This catch holds a plastic housing on a steel rail and lets go when a flat screwdriver pulls it down. Heights are below the edge of the rail's lower lip, depths forward of the housing's rear face. The lip is 1 mm thick, with its back at depth 4. The catch runs in a channel 24 mm wide and 4.6 mm deep, with side grooves reaching 2.9 mm further out on each side, at depths 1.4 to 4.4 and heights 6 to 34.4 below. From the lip's edge to 4.3 below, the channel widens to 33 mm, as far in as depth 4. A spring 3 mm in diameter and 15 mm long stands 4.4 mm left of centre, its axis at depth 2.9, its foot on the housing 36.8 below; it pushes up with 5 to 10 N. The screwdriver comes from the front, more than 6.5 mm right of centre and 36.3 or more below. No grease is allowed, pushing the housing onto the rail must open the catch, and 100,000 are needed yearly.

The catch rubs on plastic and steel without grease, so it is moulded in acetal, which slides dry.

- **Plate:** 23.6 mm wide and 4.2 mm thick, it fills the channel with 0.2 mm free at each side.
- **Tongues:** one on each side runs in the groove. They are 25.9 mm long in a groove of 28.4 mm, so the groove's ends limit travel to 2.5 mm.
- **Nose:** it reaches 1.8 mm behind the lip, so full travel clears the lip by 0.7 mm. Its rear slopes at about 32 degrees, and the lip pushes it down as the housing goes on.
- **Eye:** an arm leads down and to the right, with a 6 x 3 mm hole for the screwdriver.
- **Spring:** it lies in a groove 3.3 mm wide, open to the front. Pockets of the same depth core out the rest of the plate, so walls stay thin and one core forms them all.

The part in CadQuery (millimetres):

```python
"""Rail slider. Sprung catch behind the rail's lower lip; its eye lies in the housing's cut-away corner.

x runs to the right from the centre and z runs up, with the edge of the lip at z = 57.5.
The housing's rear face is at y = 0, and depths run toward -y.
"""

import math
import cadquery as cq

DRAFT = 0.55
WALL, RIB, PLAY = 1.9, 1.5, 0.2
HALF = 17.5
STEP_X, STEP_Z = 6.5, 21.2  # cut-away corner
RAIL_Z = 75
RAIL_H = 35
RAIL_T = 1
RAIL_Y, RAIL_REACH = -5, 1.8
RAIL_LOW = RAIL_Z - RAIL_H / 2
CHANNEL_X = 12
CHANNEL_Y = -4.6
GUIDE_Y = -1.4
SLIDER_TRAVEL, GUIDE_Z, CATCH_X, CATCH_Z = 2.5, (STEP_Z + WALL, RAIL_LOW - 6), 16.3, RAIL_LOW - 1.5
SLIDER_Y, CATCH_Y = CHANNEL_Y + 0.3, RAIL_Y + RAIL_T + PLAY  # fronts of its plate and its nose
COIL_D = 3
COIL_L = 15
COIL_X, COIL_Y, COIL_Z = -4.4, -2.9, STEP_Z - 0.5  # the spring's foot on the housing


def span(u0, u1, v0, v1):
    """A rectangle between two pairs of coordinates, on the front of the plate."""
    front = cq.Workplane("XZ", origin=(0, SLIDER_Y, 0))
    return front.center((u0 + u1) / 2, (v0 + v1) / 2).rect(abs(u1 - u0), abs(v1 - v0))


half, rear = CHANNEL_X - PLAY, -0.1
foot, leg, eye = COIL_Z + SLIDER_TRAVEL + PLAY, STEP_X + 0.5, STEP_Z - 5
thickness = SLIDER_Y - rear

# plate, and the leg down to the eye
slider = span(-half, half, foot, RAIL_LOW).extrude(thickness, taper=DRAFT)
slider = slider.union(span(leg, half, eye, foot + WALL).extrude(thickness, taper=DRAFT))

# eye, rounded below
eye_block = (
    cq.Workplane("XZ", origin=(0, SLIDER_Y, 0))
    .moveTo(leg, eye + 4)
    .lineTo(leg, eye - 4 + 1.5)
    .tangentArcPoint((1.5, -1.5))
    .lineTo(HALF - 0.5 - 1.5, eye - 4)
    .tangentArcPoint((1.5, 1.5))
    .lineTo(HALF - 0.5, eye + 4)
    .close()
    .extrude(thickness, taper=DRAFT)
)
slider = slider.union(eye_block)

# its opening widens towards the rear
widening = 2 * abs(thickness) * math.tan(math.radians(DRAFT))
opening = (
    cq.Workplane("XZ", origin=(0, rear, 0))
    .center((leg + HALF - 0.5) / 2, eye)
    .rect(6 + widening, 3 + widening)
    .extrude(abs(thickness), taper=DRAFT)
)
slider = slider.cut(opening)

# tongues, which stop at the ends of the guides
tongues = span(-half - 2.5, half + 2.5, GUIDE_Z[0] + SLIDER_TRAVEL, GUIDE_Z[1]).extrude(SLIDER_Y - GUIDE_Y + PLAY)
slider = slider.union(tongues)

# nose with its lead-in
tip = RAIL_LOW + RAIL_REACH
nose = (
    cq.Workplane("YZ")
    .polyline([(CATCH_Y, CATCH_Z), (CATCH_Y, tip), (CATCH_Y + 0.7, tip), (rear, RAIL_LOW - 0.1), (rear, CATCH_Z)])
    .close()
    .extrude(CATCH_X, both=True)
)
slider = slider.union(nose)

# groove of the spring, and coring
groove = COIL_D / 2 + 0.15
pockets = [(COIL_X - groove, COIL_X + groove, foot - 1, COIL_Z + COIL_L)]
for n in (-2, -1, 0, 1, 2):
    pockets.append((n * COIL_X - groove, n * COIL_X + groove, COIL_Z + COIL_L + WALL, RAIL_LOW - WALL))
for n in (-2, -1, 0, 2):
    pockets.append((n * COIL_X - groove, n * COIL_X + groove, foot + WALL, COIL_Z + COIL_L))
pockets.append((leg + RIB, half - RIB, eye + 3.2, foot + 2 * WALL))  # runs into the pocket above it
for pocket in pockets:
    slider = slider.cut(span(*pocket).extrude(SLIDER_Y - COIL_Y - COIL_D / 2 - 0.1, taper=DRAFT))

result = slider
```
